Spills and 70% ethanol must not get into a laboratory centrifuge through its sloping control panel, yet its keys have to be pressed and its display read. In mm across and down the slope from the middle of the deck's edge above it, the flat face is 238 wide, runs from 2 to 94 (to 81 at its sides) and has a 125×19 display window at (0, 30.5), a 20.8 key hole at (97, 62), 14.8 key holes at (-94, 24), (-94, 42.5), (-75.5, 54), (-75.5, 72), (0, 53), (0, 71.5), (80.5, 42) and (97, 23.5), and 7 mm knob bushes that stand out at (±38, 64), each sealed to the panel by a 7×1.5 O-ring in a pocket 9.4 wide and 2 deep in the face. The key caps lie flush with the face and travel 0.25 mm; we make 3,000 machines a year.

Separate seals round nine keys and a window would leave ten joints for liquid to find. One closed film over all of them leaves none, and a key that travels only 0.25 mm can be pressed through it.

The film is clear PET, 0.2 mm thick, so the display is read through it without a window of its own. PET stands ethanol and repeated flexing. It is self-adhesive sheet, cut on a steel-rule die.

At 226 x 83 mm it stays inside the flat face, and its lower edge is bowed as the face is. The narrowest glued border is beside the large key: 113 - (97 + 10.4) = 5.6 mm. The corners are rounded to 5 mm, as a sharp corner lifts first in wiping. The only holes are two of 7.4 mm, which clear the knob bushes by 0.2 mm all round. What runs in there is stopped by the O-rings, whose pockets the film overlaps by (9.4 - 7.4) / 2 = 1 mm.

The part in CadQuery (millimetres):

```python
"""Overlay. The origin is the middle of the deck's edge, in the panel's face.

y runs up the slope, so places down it are negative; z points out of the face.
"""

import math
import cadquery as cq

KNOBS = [(-38, -64), (38, -64)]
FILM = 0.2
ORING = (7, 1.5)


def bowed(half, front, rear, bow):
    """A plan with a bowed front."""
    corner = front + bow - math.sqrt(bow ** 2 - half ** 2)
    return (
        cq.Workplane("XY")
        .moveTo(half, corner)
        .lineTo(half, rear)
        .lineTo(-half, rear)
        .lineTo(-half, corner)
        .threePointArc((0, front), (half, corner))
        .close()
    )


overlay = (
    bowed(113, -90, -7, 700)
    .extrude(FILM)
    .edges("|Z")
    .fillet(5)
    .faces(">Z")
    .workplane(origin=(0, 0, 0))
    .pushPoints(KNOBS)
    .hole(ORING[0] + 2 * 0.2)
)

result = overlay
```
